A gear motor drives a lead screw inside a prosthetic thumb. This part holds the motor to the thumb's housing and shuts in the screw's thrust bearing. From the housing's front face an M10 x 0.5 thread runs 3.6 mm deep; the bearing's fixed washer, 9 mm outside and 4.2 mm inside, must be held 3.9 mm behind that face. The screw pushes it toward the motor with up to 230 N, and the screw's 4 mm end turns inside, from 2.8 mm deep. The gearhead is 12 mm across, with an M5.5 x 0.5 nose 3 mm long. A technician must be able to change the motor without disturbing the bearing. 150 a year.

Motor and bearing have to come apart separately, so this is a ring with two threads: M10 x 0.5 outside for the housing and M5.5 x 0.5 inside for the motor's nose. It is turned from 7075 bar and anodised.

A 12.8 mm head, 1.2 mm thick, seats on the housing's face. Tightening loads the head and not the balls, and the length from head to nose sets the washer at 3.9 mm every time. The nose is 6.5 mm across, so it presses only on the fixed washer. Behind the head a groove 1.1 mm wide lets the thread run out and the head sit flat.

About 1.6 mm of full thread remains. 230 N over half of π × 9.5 × 1.6 mm is 10 MPa of shear, which is little. Two milled flats, 11 mm across, take a thin spanner, and a 6 mm counterbore clears the root of the motor's nose.

The model, in build123d:

```python
"""Thumb motor ring."""

import math
from collections import namedtuple
from build123d import *

Bore = namedtuple("Bore", "at way d depth kind blind", defaults=("drill", False))
UP = (0, 0, 1)
FINE_PITCH = 0.5
PITCH = {2: 0.4, 2.5: 0.45, 3: 0.5, 4: 0.7, 5.5: FINE_PITCH, 8: 1.25, 9: FINE_PITCH, 10: FINE_PITCH, 12.5: FINE_PITCH}
LEAD_IN = 0.3
BUSH_D = 4.5
Ring = namedtuple("Ring", "thread nose head flats")
THUMB_RING = Ring(10, 6.5, 12.8, 11)
RING_LONG, RING_NOSE, RING_HEAD, RING_RELIEF, RING_MOUTH = 3, 0.9, 1.2, (0.8, 1.1), (6, 0.7)  # the relief: what it takes off the diameter, and its width
NOSE_D = 5.5


def polar(r, degrees, about=(0, 0)):
    return about[0] + r * math.cos(math.radians(degrees)), about[1] + r * math.sin(math.radians(degrees))


def outline(discs, plane=Plane.XY, grow=0):
    """The sketch that a taut band makes anticlockwise round discs (x, y, r); it passes a negative radius on its other side, and a point is a corner."""
    discs = [(d[0], d[1], d[2] + grow if len(d) > 2 else 0) for d in discs]
    normals = [math.degrees(math.atan2(b[1] - a[1], b[0] - a[0]) - math.acos((a[2] - b[2]) / math.dist(a[:2], b[:2]))) for a, b in zip(discs, discs[1:] + discs[:1])]
    edges = []
    for k, (x, y, r) in enumerate(discs):
        came, goes, after = normals[k - 1], normals[k], discs[(k + 1) % len(discs)]
        turn = (goes - came) % 360 if r > 0 else -((came - goes) % 360)
        if r and 1e-6 < abs(turn) < 359.999:
            edges.append(Edge.make_three_point_arc(*(polar(r, came + turn * t, (x, y)) for t in (0, 0.5, 1))))
        edges.append(Edge.make_line(polar(r, goes, (x, y)), polar(after[2], goes, after)))
    return plane * Face(Wire(edges))


def oblong(x0, x1, y0, y1, r=0, plane=Plane.XY):
    """A rectangular sketch with corners of radius r."""
    return outline([(x0 + r, y0 + r, r), (x1 - r, y0 + r, r), (x1 - r, y1 - r, r), (x0 + r, y1 - r, r)], plane)


def disc(d, at=(0, 0), plane=Plane.XY):
    return plane * Pos(*at) * Face(Wire.make_circle(d / 2))


def half_section(points):
    """The sketch of a turned piece about z, from (diameter, z)."""
    return outline([(d / 2, z) for d, z in points], Plane.XZ)


def pilot(bore):
    """Diameter and depth of the drill that goes before a tap or reamer."""
    if bore.kind == "tap":
        return round(bore.d - PITCH[bore.d], 2), bore.depth + 2.5 * PITCH[bore.d] * bore.blind
    return round(bore.d - 0.2, 1), bore.depth + 0.6 * bore.blind


def has_lead_in(bore):
    """Seats of bushes, bearings and spigots have one; pins bring their own."""
    return bore.kind in ("ream", "seat") and bore.d >= BUSH_D


def holes(bores):
    """Cuts these holes in the part that is being built."""
    for bore in bores:
        mouth = Plane(bore.at, z_dir=bore.way)
        extrude(disc(bore.d, plane=mouth), bore.depth, dir=bore.way, mode=Mode.SUBTRACT)
        if has_lead_in(bore):
            revolve(mouth.location * half_section([(0, 0), (bore.d + 2 * LEAD_IN, 0), (bore.d - 0.2, LEAD_IN + 0.1), (0, LEAD_IN + 0.1)]), Axis(bore.at, bore.way), mode=Mode.SUBTRACT)
        if bore.blind and bore.kind in ("tap", "ream"):
            extrude(disc(pilot(bore)[0], plane=mouth), pilot(bore)[1], dir=bore.way, mode=Mode.SUBTRACT)


RING_COUNTERBORE = Bore((0, 0, -RING_HEAD), UP, *RING_MOUTH, "flat", True)


def ring_section(size):
    neck, wide = size.thread - RING_RELIEF[0], RING_RELIEF[1]
    return [(NOSE_D, -RING_HEAD), (size.head, -RING_HEAD), (size.head, 0), (neck, 0), (neck, wide), (size.thread, wide), (size.thread, RING_LONG - LEAD_IN), (size.thread - 2 * LEAD_IN, RING_LONG),
            (size.nose, RING_LONG), (size.nose, RING_LONG + RING_NOSE), (NOSE_D, RING_LONG + RING_NOSE)]


size = THUMB_RING

with BuildPart() as piece:
    revolve(half_section(ring_section(size)), Axis.Z)
    holes([RING_COUNTERBORE])
    extrude(oblong(-size.head, size.head, -size.flats / 2, size.flats / 2), 5, both=True, mode=Mode.INTERSECT)

result = piece.part
```
